Under one nacelle of a drone, a downward-looking camera needs a removable mount that also closes its opening against spray. Centred on the lens axis, the opening is 60 × 30 mm, in a round-ended recess of 86.5 × 46.5 mm, with pilot holes for 2.9 mm tapping screws 36 mm fore and aft. The camera weighs 30 g, has a 30 × 28 mm face and a lens barrel 24 mm across that stands out 4 mm, and sees up to 4 g; four mounts are needed a year.

At 4 g the camera pulls with only 1.2 N, so a flat plate is enough. I cut it by laser from 2 mm acrylic, which does not corrode and needs no tool for four a year.

A clear window in front of the lens would collect scratches and reflections. The barrel instead passes through a 24.4 mm hole and stands 2 mm proud of the plate. The camera's face sticks to the plate round this hole, so the two come out together.

The plate is 86 × 46 mm with round ends, 0.25 mm clear of the recess all round. It overlaps the opening on every side. Two 3.2 mm holes, 72 mm apart, pass the screws beyond the ends of the opening, where the nacelle has material for their threads.

The part in CadQuery (millimetres):

```python
"""Camera plate."""

import cadquery as cq

SENSOR_PLATE = (86, 46)
SENSOR_PLATE_T = 2
SENSOR_SCREW_X = 36
LENS_D, LENS_PITCH = 24, 30
lenses = 1

plate = (
    cq.Workplane("XY")
    .slot2D(*SENSOR_PLATE)
    .extrude(SENSOR_PLATE_T)
    .faces(">Z")
    .workplane(origin=(0, 0, SENSOR_PLATE_T))
    .pushPoints([(-SENSOR_SCREW_X, 0), (SENSOR_SCREW_X, 0)])
    .hole(2 * 1.6)
    .faces(">Z")
    .workplane(origin=(0, 0, SENSOR_PLATE_T))
    .rarray(LENS_PITCH, 1, lenses, 1)
    .hole(LENS_D + 2 * 0.2)
)

result = plate
```
